A finger piece for the power switch in the belly of a small toy car. Datum: the belly's outer face, z up into the car, mm.

The belly is 1.3 thick and has a slot 8.5 wide and 8.6 long. Above it a bought slide switch is screwed in, with its plate at z 6.5. It sits on two round posts, 4.0 across at the foot, which rise from the belly 7.5 each way along the slot from its middle. Its knob is 3.0 square, points down and ends at z 1.4. It slides 3.0 along the slot, 1.5 each way from the middle.

The cap goes on the knob before the switch is fitted from inside. It must be easy to push with a fingertip and must never drop out, even if it works loose from the knob. Nothing may hang lower than z −6, or it catches on door sills. 100,000 a year.

A loose cap must stay in the car, so I don't rely on its grip on the knob. A flange of 10.8 × 7.4 mm lies inside the belly, 0.1 mm above its floor. It is 2.3 mm wider than the slot and can't fall through at either end of the travel. The switch's posts limit its 7.4 mm length: at the end of the travel it reaches 1.5 + 3.7 = 5.2 mm from the slot's middle, and they begin at 7.5 − 2.0 = 5.5 mm.

Below it, a block of 8 × 5 mm fills the slot's width and leaves the 3 mm of travel free, with 0.3 mm to spare at each end. It hangs 4.3 mm below the belly, enough for a fingertip and clear of the limit.

Above the flange, a collar 5.6 mm square takes the knob over 2.9 mm. Its socket is 2.97 mm, a light push fit. A smaller hollow, 2.4 mm square, runs on down into the block and leaves 1.3 mm of wall in the middle of its long sides, so that they don't sink there as they cool. Toward each end the block stays solid, 2.8 × 5 mm, and may sink a little on its end, its long sides and its lower face. That only adds to its play in the slot and doesn't hinder the finger.

It is a small ABS injection moulding, parted under the flange, and draws straight.

The part in CadQuery (millimetres):

```python
"""Switch cap. A light push fit on the knob; its flange, inside the belly, is what keeps it on.

z = 0 is the cap's lower end, 4.3 below the belly's outer face; x runs across the slot, y along it.
BELLY_Z, FLOOR_Z and CAP_Z are heights above the ground: the belly's outer and inner face, and the cap's lower end.
"""

import cadquery as cq

WALL = 1.5
TRAY_WALL = 1.3  # thickness of the belly
DRAFT = 1.0
BELLY_Z = 18.5
FLOOR_Z = BELLY_Z + TRAY_WALL
CAP_W, CAP_L, CAP_Z, KNOB = 8.0, 5.0, 14.2, 3.0

flange = FLOOR_Z + 0.1 - CAP_Z
up = cq.Workplane("XY", origin=(0, 0, flange))
down = up.workplane(invert=True)

cap = (
    down.rect(CAP_W, CAP_L).extrude(flange, taper=DRAFT)
    .union(up.rect(2 * 5.4, 2 * 3.7).extrude(1.1, taper=DRAFT))
    .union(up.rect(2 * 2.8, 2 * 2.8).extrude(2.9, taper=DRAFT))
    .cut(up.rect(KNOB - 2 * 0.015, KNOB - 2 * 0.015).extrude(2.9))
    .cut(down.rect(2 * 1.2, 2 * 1.2).extrude(flange - WALL, taper=DRAFT))
)

result = cap
```
